A syringe pump of 2.2 kg hangs in an instrument by this front panel. x is from the centre line, z up from the pump's underside.

- Instrument: M4 screws at x ±27.3, z 4.2 and 248.8. Bay 75 x 280 mm.
- Frame, flat against the back: 4.3 mm holes at x ±25.5, z 30.5 and x ±17.5, z 182 take whatever holds the panel. No such fixing may show in front.
- Plunger arm, 10.5 wide and 7.5 high, passes through; its centre travels from z 47.5 to 107.5, plus 1 mm below. It grows with a 3 mm radius from a face 0.7 mm behind the panel.
- Drive screw, behind the panel: greased from the front, through a window in the slide that bears the arm. With the arm's centre at z 87.5, the window lies at x 1.7 to 6.3, z 104 to 127.
- Valve at z 215: a 13.9 mm spigot; M3 screws at x ±11; M2.5 screws at radius 11.3, at 90° and 230°; 3 mm dowels at radius 11, at 140° and 300° (anticlockwise from the right, seen from the front). The frame locates them all.
- 800 a year.

The panel carries the pump but locates nothing on it, so every valve hole is a clearance hole: 14.4 mm for the spigot, 3.4 mm for screws and dowels alike.

It is 3 mm 6061-T6 sheet, 64.5 x 253 mm, laser-cut and anodised. That thickness holds concealed-head clinch standoffs. Their seats, 5.4 mm across, are milled flat-bottomed, 2 mm deep, from the back, so 1 mm of unbroken metal stays in front. A twist drill's point would reach 1.6 mm deeper and come through.

The slot is 12 mm wide, which leaves the arm 0.75 mm a side, and runs from z 37.5 to 128.5. The arm's top edge stays below z 112; the slot goes on above it so that the grease window can be reached with the arm's centre at z 87.5, not only lower down. At the panel's back face the arm's root radius has already widened it to 12.6 mm, more than the slot. A 1 mm chamfer along the slot's rear edge makes room for it.

The four mounting holes are 4.5 mm, for M4 screws with some play.

CAD program (FreeCAD, mm):

```python
"""Faceplate, drawn lying: y is the brief's z, and z = 0 is the back."""

import math
import FreeCAD as App
import Part
from FreeCAD import Vector

CLEAR = {2: 2.2, 2.5: 2.7, 3: 3.4, 4: 4.5}
PLATE_W, PLATE_H, PLATE_T = 64.5, 253, 3
MOUNT_D, MOUNT_PITCH = 4.5, (54.6, 244.6)
SLOT_W, SLOT_LOW, SLOT_HIGH = 12, 37.5, 128.5
SLOT_CHAMFER = 1  # on its rear edge, for the arm's root
VALVE_Z = 215
ANCHOR_HEAD_D = 5.4
ANCHOR_HEAD_T = 2
ANCHORS_LOW = [(s * 25.5, 30.5) for s in (-1, 1)]
ANCHORS_HIGH = [(s * 17.5, 182) for s in (-1, 1)]
VALVE_SCREW_X = 11
SPIGOT_D = 14
SPACER_SCREW_R, SPACER_SCREW_ANGLES = 11.3, (90, 230)
VALVE_DOWEL_R, VALVE_DOWEL_ANGLES = 11, (140, 300)  # they aim the syringe; uneven, so that the valve goes on one way only
VALVE_SCREWS = [(s * VALVE_SCREW_X, 0) for s in (-1, 1)]


def polar(r, angle):
    return r * math.cos(math.radians(angle)), r * math.sin(math.radians(angle))


def drill(points, d, depth):
    """Cutters for flat bottomed holes from points on the back."""
    return [Part.makeCylinder(d / 2, depth, Vector(x, y, 0)) for x, y in points]


def slot(width, low, high, depth):
    """Cutter for an upright slot with round ends, from the back."""
    r = width / 2
    a, b = Vector(-r, low + r, 0), Vector(r, low + r, 0)
    c, d = Vector(r, high - r, 0), Vector(-r, high - r, 0)
    outline = Part.Wire([
        Part.Arc(a, Vector(0, low, 0), b).toShape(),
        Part.LineSegment(b, c).toShape(),
        Part.Arc(c, Vector(0, high, 0), d).toShape(),
        Part.LineSegment(d, a).toShape(),
    ])
    return Part.Face(outline).extrude(Vector(0, 0, depth))


SPACER_SCREWS = [polar(SPACER_SCREW_R, a) for a in SPACER_SCREW_ANGLES]
VALVE_DOWELS = [polar(VALVE_DOWEL_R, a) for a in VALVE_DOWEL_ANGLES]

mounts = [(sx * MOUNT_PITCH[0] / 2, PLATE_H / 2 + sy * MOUNT_PITCH[1] / 2) for sx in (-1, 1) for sy in (-1, 1)]
valve_holes = [(x, VALVE_Z + y) for x, y in VALVE_SCREWS + SPACER_SCREWS + VALVE_DOWELS]

part = Part.makeBox(PLATE_W, PLATE_H, PLATE_T, Vector(-PLATE_W / 2, 0, 0))
part = part.cut(
    drill(mounts, MOUNT_D, PLATE_T)
    + [slot(SLOT_W, SLOT_LOW, SLOT_HIGH, PLATE_T)]
    + drill([(0, VALVE_Z)], SPIGOT_D + 0.4, PLATE_T)
    + drill(valve_holes, CLEAR[3], PLATE_T)
)

slot_edges = [
    e for e in part.Edges
    if abs(e.CenterOfMass.z) < 0.01
    and abs(e.CenterOfMass.x) < SLOT_W
    and SLOT_LOW < e.CenterOfMass.y < SLOT_HIGH
]
part = part.makeChamfer(SLOT_CHAMFER, slot_edges)
part = part.cut(drill(ANCHORS_LOW + ANCHORS_HIGH, ANCHOR_HEAD_D, ANCHOR_HEAD_T))

result = part
Part.show(result)
```
